The core of a water cannon's powered swivel; water flows through it, and it and the housing round it turn against each other. One design serves pan and tilt. Datum: its mounting face; z towards the housing, in mm.

- Below: an elbow with a 75.1 bore, down to z -14.5 (pan) or -11.5 (tilt). Five M6 screws come from behind on a 100 circle, at 60° steps from 60° (pan) or from 30° (tilt, none at 90°).
- Above: bearings of 75 bore at z 16 to 32 and 58 to 68, a keyed worm wheel between them, and the housing's cap with a 75.1 sealing bore, its floor at z 84.5.
- Radial 6 mm stop pins at z 5, with tips at radius 63: at 0° for pan, at 0° and 15° for tilt. The housing's own pins reach in to radius 57; the housing starts at z 11.
- Waterway 65; 0.8 MPa at work, 2.4 MPa when the cannon is tested on the bench.
- 4.0 kN pulling it apart at work and 10.6 kN on the test, 250 N m of bending, 48 N m of torque.
- 240 a year.

Water inside and bearings outside leave a wall of 5 mm between the 65 mm bore and the 75 mm seats. That is ample: 250 N m gives 250,000 / 18,050 = 14 MPa. Stainless 304 stands the water, and hollow bar saves drilling out the core.

All diameters are turned about one axis. An 83 mm shoulder locates the first bearing, and a circlip groove at z 68 holds the stack against the 4.0 kN. The test's 10.6 kN presses on 340 mm² of the groove's side with 31 MPa, which 304 also bears. A 6 mm keyseat, 2.2 mm deep, drives the worm wheel and leaves 2.8 mm of wall.

O-ring grooves of 70.2 mm at both ends squeeze a 3 mm cord by 18% in the 75.1 mm bores.

The flange is 112 mm across and 10 mm thick, just clear of the housing and its pins. It has ten M6 threads, so both screw patterns fit one part, and two reamed holes, 12 mm deep, for the stop pins.

The model, in FreeCAD:

```python
"""Swivel tail."""

import math
import FreeCAD as App
import Part
from FreeCAD import Vector


def sin(degrees):
    return math.sin(math.radians(degrees))


def cos(degrees):
    return math.cos(math.radians(degrees))


def polar(radius, degrees):
    return radius * cos(degrees), radius * sin(degrees)


LEAD_IN = 0.5
SHAFT_FIT = 0.01
DOWEL_D = 6
PAN_LIMIT = 47.5
TILT_LIMIT = 80
BORE = 65
TAIL_D = 75
TAIL_FLANGE_D = 112
TAIL_FLANGE_T = 10
TAIL_PCD = 100
TAIL_PLUG = 11
TAIL_END = 83
PAN_SCREWS, TILT_SCREWS = ([polar(TAIL_PCD / 2, bend + 60 * k) for k in range(1, 6)] for bend in (0, 90))  # they go into the tail from behind, round the elbow's bend
TAIL_SEALS, SEAL_GROOVE, SEAL_WIDTH = (-6.5, 78), 70.2, 4
SWIVEL_BEARINGS = (16, 58)
WORM_Z = 45
DOG_ANGLES = (0, 2 * PAN_LIMIT - TILT_LIMIT)  # tilt takes both stop pins, and pan, whose range is wider, only the first


def section(*points):
    """Half section of a round piece from (diameter, z) corners. Each square corner that leads into a fit is chamfered."""
    corners, out = [(d / 2, z) for d, z in points], []
    for k, (r, z) in enumerate(corners):
        a, b = corners[k - 1], corners[(k + 1) % len(corners)]
        along, across = (a, b) if a[0] == r else (b, a)
        dz, dr = along[1] - z, across[0] - r
        square = along[0] == r and across[1] == z and min(abs(dz), abs(dr)) >= 1.9 * LEAD_IN
        if square and not any((q - r) * math.copysign(1, dr) <= 0.1 and (w - z) * dz < 0 for q, w in corners):
            pair = [(r, z + math.copysign(LEAD_IN, dz)), (r + math.copysign(LEAD_IN, dr), z)]
            out += pair if along is a else pair[::-1]
        else:
            out.append((r, z))
    return Part.Face(Part.makePolygon([Vector(r, 0, z) for r, z in out + out[:1]]))


def blind(degrees, z, r, d, depth):
    """A radial blind hole that ends in the drill's point."""
    inward = Vector(-cos(degrees), -sin(degrees), 0)
    start = Vector(*polar(r, degrees), z)
    hole = Part.makeCylinder(d / 2, depth, start, inward)
    return hole.fuse(Part.makeCone(d / 2, 0, 0.3 * d, start + inward * depth, inward))


def keyseat(shaft_d, z, length, width, depth):
    """A closed keyseat to DIN 6885 A on the +x side of a shaft."""
    x, y, h = shaft_d / 2 - depth, width / 2, (length - width) / 2
    a, b = Vector(x, y, z - h), Vector(x, y, z + h)
    c, d = Vector(x, -y, z + h), Vector(x, -y, z - h)
    outline = Part.Wire([
        Part.LineSegment(a, b).toShape(),
        Part.Arc(b, Vector(x, 0, z + length / 2), c).toShape(),
        Part.LineSegment(c, d).toShape(),
        Part.Arc(d, Vector(x, 0, z - length / 2), a).toShape(),
    ])
    return Part.Face(outline).extrude(Vector(depth + 1, 0, 0))


def groove(d, root, z, width):
    return [(d, z - width / 2), (root, z - width / 2), (root, z + width / 2), (d, z + width / 2)]


CLIP_Z, CLIP_T = SWIVEL_BEARINGS[1] + 10, 2.5
PIN_DEPTH = 12

# seats for a 61915 and a 61815 bearing, a DIN 471 circlip and two O-rings 70 x 3
land, seat = TAIL_D - 0.05, TAIL_D + SHAFT_FIT
profile = section((BORE, -TAIL_PLUG), (land, -TAIL_PLUG), *groove(land, SEAL_GROOVE, TAIL_SEALS[0], SEAL_WIDTH), (land, 0), (TAIL_FLANGE_D, 0),
                  (TAIL_FLANGE_D, TAIL_FLANGE_T), (83, TAIL_FLANGE_T), (83, SWIVEL_BEARINGS[0]), (seat, SWIVEL_BEARINGS[0]), (seat, CLIP_Z), (72, CLIP_Z),
                  (72, CLIP_Z + CLIP_T + 0.1), (land, CLIP_Z + CLIP_T + 0.1), *groove(land, SEAL_GROOVE, TAIL_SEALS[1], SEAL_WIDTH), (land, TAIL_END), (BORE, TAIL_END))
tail = profile.revolve(Vector(0, 0, 0), Vector(0, 0, 1), 360)

for x, y in PAN_SCREWS + TILT_SCREWS:
    tail = tail.cut(Part.makeCylinder(6 / 2, TAIL_FLANGE_T + 2, Vector(x, y, -1)))
tail = tail.cut(keyseat(TAIL_D, WORM_Z, 18, 6, 2.2))
for angle in DOG_ANGLES:
    tail = tail.cut(blind(angle, TAIL_FLANGE_T / 2, TAIL_FLANGE_D / 2, DOWEL_D, PIN_DEPTH))

result = tail
Part.show(result)
```
